- Leads eight air lines out of a hollow robot forearm, toward the wrist.
- It sits under the forearm in a channel 69 mm wide, whose rear corners have a radius of 4.5 mm. Datum: the channel's rear wall, middle line and floor; the floor is 6 mm thick.
- Inside the forearm, fittings reach the part through a slot 66 mm long across the channel and 8 mm wide, centred 12.5 mm from the rear wall.
- Two M3 × 12 screws come through the floor from inside, on the middle line at 20.5 and 55.5 mm.
- Each line has a round push-in fitting at both ends: 7 mm across, M5 thread 3.5 mm long, for 3 mm hose.
- Air at 5 bar; the hoses tug as the wrist moves.
- Production: 500 a year.

Eight fittings of 7 mm must share a 69 mm channel, so they stand in one row at a pitch of 7.5 mm, with 0.5 mm between them. The middle pair is 13 mm apart, which leaves room for the M3 screws on the middle line.

Each passage is two drilled holes of 4.2 mm that meet: one down from the slot, one in from the front face, 12 mm below the channel's floor. So there are no cross holes to plug. Both mouths are tapped M5.

The screw threads are blind and 7 mm deep. They end 2.9 mm above the level of the air passages, so they cannot leak.

The block is 62 mm long, 68 wide and 17 thick, with 0.5 mm of play at the rear and on each side. The two screws take the tug of the hoses. It is milled from 6061-T6, which drills cleanly and holds small threads, and is painted with the threads and seat masked.

The part in CadQuery (millimetres):

```python
"""Port block. Eight drilled passages lead the tool's air out of the forearm; it is screwed on from inside.
x points toward the wrist and z up into the forearm. The channel's rear wall is x = 183.5, its middle line y = 0 and its floor z = -42."""

import math
import cadquery as cq

PITCH = {3: 0.5, 4: 0.7, 5: 0.8, 6: 1, 8: 1.25, 10: 1.5, 12: 1.75, 16: 2}  # ISO 261

WALL = 6  # thickness of the channel's floor
PORT_BLOCK, PORT_FACE, PORT_T, PORT_LEVEL, PORT_RISER, PORT_BORE = (184, 246, 34), -42, 17, -54, 196, 4.2
PORTS = sorted(side * (6.5 + 7.5 * k) for side in (-1, 1) for k in range(4))
AIR_THREAD = 5
AIR_THREAD_L = 4.5
PORT_SCREWS_X = (204, 239)
OUTLET_DEPTH, RISER_DEPTH = PORT_BLOCK[1] - PORT_RISER - 0.5, PORT_FACE - PORT_LEVEL + 1.5

# Port block screw, thread lock
SCREW_D, SCREW_L = 3, 12
SCREW_DEPTH = math.ceil(SCREW_L - WALL + 1.5 * PITCH[SCREW_D])

x0, x1, half = PORT_BLOCK
block = (
    cq.Workplane("XY", origin=((x0 + x1) / 2, 0, PORT_FACE))
    .rect(x1 - x0, 2 * half)
    .extrude(-PORT_T)
    .edges("|Z and <X")
    .fillet(4)
    .edges("|Z and >X")
    .fillet(1)
)

# Outlets in the front face
outlet_points = [(y, 0) for y in PORTS]
front = cq.Workplane("YZ", origin=(x1, 0, PORT_LEVEL))
block = block.cut(front.pushPoints(outlet_points).circle(PORT_BORE / 2).extrude(-OUTLET_DEPTH))

# Risers from the top face, with the drill's tip
drill = (
    cq.Workplane("XZ")
    .polyline([(0, 0), (PORT_BORE / 2, 0), (PORT_BORE / 2, -RISER_DEPTH), (0, -RISER_DEPTH - 0.3 * PORT_BORE)])
    .close()
    .revolve(360, (0, 0), (0, 1))
)
for y in PORTS:
    block = block.cut(drill.translate((PORT_RISER, y, PORT_FACE)))

# Air threads
top = cq.Workplane("XY", origin=(0, 0, PORT_FACE))
riser_points = [(PORT_RISER, y) for y in PORTS]
block = block.cut(front.pushPoints(outlet_points).circle(AIR_THREAD / 2).extrude(-AIR_THREAD_L))
block = block.cut(top.pushPoints(riser_points).circle(AIR_THREAD / 2).extrude(-AIR_THREAD_L))

# Screw threads
screw_points = [(x, 0) for x in PORT_SCREWS_X]
block = block.cut(top.pushPoints(screw_points).circle(SCREW_D / 2).extrude(-SCREW_DEPTH))

result = block
```
